A drone's rotor sits on a mount above the end of a 25 mm aluminium tube, and this part holds it there from below. With the datum where the tube's axis (x) meets the motor's (z, up), the mount's flat underside lies at z 1 and is 28 mm long by 58 mm wide, with M4 threads at x 0, y ±23.5; a plastic fairing hangs from this part on M3 screws at (9, 23.5) and (-9, -23.5), its bosses meeting it at z -9, and leaves a radius of 35 mm round the motor's axis, down to z -20. Thrust pulls the mount upward with up to 80 N, and the joint must not slip under vibration, rain or spray; 400 a year.

Thrust adds only 40 N to each screw, so grip on the tube matters more than strength. I mill the cap from 6061 in two set-ups, 28 mm long like the mount's face.

The saddle is bored 25.05 mm, close enough to bear round the tube, with 3.5 mm of metal under it. The ears stop 1 mm below the tube's axis, which leaves a 2 mm gap to the mount. The screws therefore squeeze the tube before the two halves can meet.

The ears are 8 mm thick and end at z -9, where the fairing's bosses land. That depth also gives its M3 screws a full thread, so no nuts are needed inside the fairing. The M4 screws pass through 4.5 mm holes. A 4.5 mm radius joins the ears to the saddle, where clamping bends them.

The part in CadQuery (millimetres):

```python
"""Arm cap."""

import cadquery as cq

CLEAR = {3: 3.4, 4: 4.5}          # clearance holes
ARM_D = 25
GRIP_PLAY = 0.05                  # clamp bores over the tube
SLEEVE_WALL = 3.5
SADDLE, SPLIT, EAR_T, CLAMP_Y = (28, 58), 1, 8, 23.5
SMALL_SCREWS = [(9, 23.5), (-9, -23.5)]  # M3 threads for the fairing

d = ARM_D
sleeve_r = d / 2 + SLEEVE_WALL
ear_z = -SPLIT - EAR_T

ears = cq.Workplane("XY", origin=(0, 0, ear_z)).box(*SADDLE, EAR_T, centered=(True, True, False))
above_split = cq.Workplane("XY", origin=(0, 0, -SPLIT)).box(*SADDLE, d, centered=(True, True, False))
bore = cq.Workplane("YZ").circle((d + GRIP_PLAY) / 2).extrude(SADDLE[0], both=True)

cap = (
    cq.Workplane("YZ")
    .circle(sleeve_r)
    .extrude(SADDLE[0] / 2, both=True)
    .union(ears)
    .cut(above_split)
    # inner corners between the sleeve and the ears
    .edges(cq.selectors.BoxSelector((-1, -sleeve_r, ear_z - 0.1), (1, sleeve_r, ear_z + 0.1)))
    .fillet(4.5)
    .cut(bore)
)

cap = (
    cap.copyWorkplane(cq.Workplane("XY"))
    .pushPoints([(0, -CLAMP_Y), (0, CLAMP_Y)])
    .circle(CLEAR[4] / 2)
    .cutBlind(-d)
    .pushPoints(SMALL_SCREWS)
    .circle(3 / 2)
    .cutBlind(-d)
)

result = cap
```
